- Purpose: one of two plates that hold a swing-down wheel, on which a trolley is pushed sideways.
- Datum: the wheel's axis.
- Wheel: 100 diameter, on a sleeve 20 across and 45 long, clamped between the two plates by an M12 bolt.
- Above, each plate joins two parallel levers of 6 mm steel. Their inner faces are 54 apart, and their ends cover heights from 65 to 95 above the axis.
- Load: 1.65 kN on each wheel. As the levers swing down, the wheel scrubs on concrete along its own axis with up to 0.83 kN, shared by the two plates.
- Wet concrete, grit.
- 480 a year.

The plate hangs between two levers and clamps a wheel, so a flat profile does the whole job: 6 mm S355, laser cut, with no bends.

The top is 54 wide, to fit between the levers, and runs straight from 61 to 95 above the axis, so both edges can be welded over the levers' full 30 mm. Below that it narrows to 40 at the axis and on to a rounded foot, which ends 18 under the axis and stays 32 above the floor.

Scrubbing is the hard case, because it bends the plate across its thin side. Half of 0.83 kN at 65 mm gives 27 N m at the levers. Over 54 x 6² / 6 = 324 mm³ that is 83 MPa. The upright load is slight by comparison: even all 1,650 N on one plate's 12 x 6 mm of bolt bearing is 23 MPa.

The hole is 12.5, close on the M12 bolt, so the wheel sits square.

The model, in FreeCAD:

```python
"""Fork cheek."""

import FreeCAD as App
import Part
from FreeCAD import Vector
from math import sin, tan

PLATE = 6
LEVER_GAP = 54
LEVER_DROP = 90
LEVER_TIP = (-25, 5)


def outline(y, corners):
    """A polygon with round corners; a third number gives a corner its own radius."""
    points = [Vector(c[0], y, c[1]) for c in corners]
    runs = []
    for k, (here, corner) in enumerate(zip(points, corners)):
        radius = corner[2]
        back = (points[k - 1] - here).normalize()
        on = (points[(k + 1) % len(points)] - here).normalize()
        half = back.getAngle(on) / 2
        crown = here + (back + on).normalize() * (radius / sin(half) - radius)
        runs.append((here + back * (radius / tan(half)), crown, here + on * (radius / tan(half))))
    edges = []
    for (start, crown, end), following in zip(runs, runs[1:] + runs[:1]):
        edges.append(Part.Arc(start, crown, end).toShape())
        edges.append(Part.LineSegment(end, following[0]).toShape())
    return Part.Face(Part.Wire(edges))


def make_fork_cheek():
    half, (low, top) = LEVER_GAP / 2, (LEVER_DROP + z for z in LEVER_TIP)
    profile = outline(-PLATE / 2, [(-18, -18, 14), (18, -18, 14), (half, low - 4, 10), (half, top, 1), (-half, top, 1), (-half, low - 4, 10)])
    cheek = profile.extrude(Vector(0, PLATE, 0))
    hole = Part.makeCylinder(12.5 / 2, 2 * PLATE, Vector(0, -PLATE, 0), Vector(0, 1, 0))
    return cheek.cut(hole)


result = make_fork_cheek()
Part.show(result)
```
